- The turning shell of an outer-rotor wheel motor: it carries the magnets and closes their magnetic circuit, and joins rim and covers.
- Datum: wheel axis, z = 0 in the tyre's mid-plane.
- Stator inside: 145 mm across and 50 mm long. The air gap is 0.5 mm, and the 40 magnets are 3 mm thick.
- Covers: joint faces at z = ±31. Each has a spigot of 152.035 js6, 5.5 mm long, with an O-ring on it, and five M4 screws on a 160 mm circle that reach 8 mm past the joint.
- Rim: two steel sheet halves, 2.5 mm thick, bore 168.4 mm. They slide on from both ends and must stop 2 mm from the mid-plane.
- Loads: 4.4 kN from a kerb, 80 N m of torque.
- Outdoors, hosed down. 3,000 a year.

Stator, gap and magnets add up to the bore: 145 + 2 × 3.5 = 152 mm. The flux needs steel, and the rim halves are steel too, so they can be welded on. S235 tube suits both, and turning gives the bore its accuracy.

The bore is held to JS7, so the cover spigots are 0.003 to 0.068 mm tight at 20 °C and carry the wheel without play. In the cold the aluminium covers shrink more than the ring, by 0.0015 mm per degree: at −10 °C the fit lies between 0.042 mm loose and 0.023 mm tight. A kerb can then shift a loose cover within that play, which is little against the air gap of 0.5 mm. A small lead-in at each end protects the O-rings.

The outside is 168 mm. That makes the wall 8 mm, which leaves 2 mm of steel on each side of an M4 thread on the 160 mm circle. The threads are 10 mm deep.

In the middle a land 4 mm wide stops both rim halves. It is only 0.5 mm high, so most of the sheet's edge stays open to the weld. Welding shrinks the ring, so bore and threads are finished afterwards.

The part in build123d (millimetres):

```python
"""Rotor ring."""

from build123d import *

RING_OD, RING_ID, RING_W = 168, 152, 62
LAND_D, LAND_W = 169, 4  # a low stop for the rim halves, which leaves most of their edge to the weld
JOINT_Z = RING_W / 2
SCREWS = 5
SCREW_CIRCLE = 160
SCREW_D = 4
TAP_DEPTH, TAP_DRILL_D, TAP_DRILL_DEPTH = 10, 3.3, 13
CHAMFER = 0.5


def section(points, plane=Plane.XZ):
    """A closed outline; a third number rounds that corner."""
    with BuildSketch(plane) as outline:
        Polygon(*[p[:2] for p in points], align=None)
        for u, v, radius in (p for p in points if len(p) == 3):
            fillet(outline.vertices().sort_by_distance((u, v, 0))[0], radius)
    return outline.sketch


RING_OUTSIDE = [(LAND_D / 2, LAND_W / 2), (RING_OD / 2, LAND_W / 2), (RING_OD / 2, JOINT_Z - CHAMFER), (RING_OD / 2 - CHAMFER, JOINT_Z)]
RING_MOUTH = [(RING_ID / 2 + 0.4, JOINT_Z), (RING_ID / 2, JOINT_Z - 0.7)]

half = RING_OUTSIDE + RING_MOUTH
with BuildPart() as ring:
    revolve(section(half + [(r, -z) for r, z in half[::-1]]), Axis.Z)
    for end in (Plane.XY, Plane.XY.rotated((180, 0, 0))):
        with Locations(end.offset(JOINT_Z)):
            with PolarLocations(SCREW_CIRCLE / 2, SCREWS):
                Hole(SCREW_D / 2, TAP_DEPTH)
                Hole(TAP_DRILL_D / 2, TAP_DRILL_DEPTH)

result = ring.part
```
